- One of 28 conductors in the cage of a 4 kW induction motor's rotor. Low resistance matters most, since it sets slip and heat.
- Current at full load: about 7 A x 6 x 168 stator turns x 0.96 / 28 = 240 A.
- Rotor core: 97.3 mm diameter, 148 mm long. Its closed slots are punched to suit the bar and skewed 10° end to end. The steel needs parallel teeth 5 mm wide, a 0.45 mm bridge outside each slot, and everything within 59 mm diameter.
- End rings: one at each end, 96 mm diameter, with a flat face against the bar's end. A spigot 58.9 mm across and 3 mm long sits inside the circle of bars and touches the core. The joint carries the full current.
- Bars enter the finished core from one end.
- Our foundry casts ordinary casting alloy only.
- 840,000 a year.

Nearly pure aluminium, 1350, conducts more than twice as well as ordinary casting alloy. The foundry can't cast it, so the bar is cut from drawn profile.

The section fills the room between the teeth. It is 1.5 mm wide at the inner edge, 5.5 mm near the outside, then narrows to 2.4 mm under the bridge. Over a depth of 18.7 mm that gives 66 mm², or 240 / 66 = 3.6 A/mm².

The profile is straight and soft, and it twists as it is driven into the skewed slot. It has 0.04 mm of play on each flank, so it can be driven the whole length, and its spring-back then wedges it in the steel.

At 154 mm it stands 3 mm out of the core at each end. There the ring's spigot centres inside the bars and their ends meet its face for brazing. Bars are sawn 1 mm over length, and all ends are faced level after driving, because a short bar would leave a gap in the braze.

The part in CadQuery (millimetres):

```python
"""Rotor bar."""

from math import cos, pi, tan
import cadquery as cq

CORE_BORE = 98
CORE_L = 148
AIR_GAP = 0.35
STATOR_SLOTS = 36
STATOR_TOOTH = 4.3
ROTOR_SLOTS, ROTOR_TOOTH, BAR_START, BAR_EAVE, BAR_CREST, BRIDGE, BAR_OUT, BAR_PLAY = 28, 5, 29.5, 47, 2.4, 0.45, 3, 0.04
ROTOR_D = CORE_BORE - 2 * AIR_GAP
BAR_L = CORE_L + 2 * BAR_OUT
SKEW = 360 / STATOR_SLOTS


def slot_flank(at, count=STATOR_SLOTS, tooth=STATOR_TOOTH):
    """Half the width of a slot between parallel teeth."""
    return at * tan(pi / count) - tooth / 2 / cos(pi / count)


def both_flanks(half):
    return [(u, -v) for u, v in half] + half[::-1]


def bar_section(play=BAR_PLAY):
    """Without play it is the rotor's slot."""
    flank = [(u, slot_flank(u, ROTOR_SLOTS, ROTOR_TOOTH + 2 * play)) for u in (BAR_START, BAR_EAVE - play)]
    return both_flanks(flank + [(ROTOR_D / 2 - BRIDGE - play, BAR_CREST / 2)])


twist = SKEW * BAR_L / CORE_L

result = (
    cq.Workplane("YZ", origin=(-BAR_L / 2, 0, 0))
    .polyline(bar_section())
    .close()
    .twistExtrude(BAR_L, twist)
    .rotate((0, 0, 0), (1, 0, 0), -twist / 2)
)
```
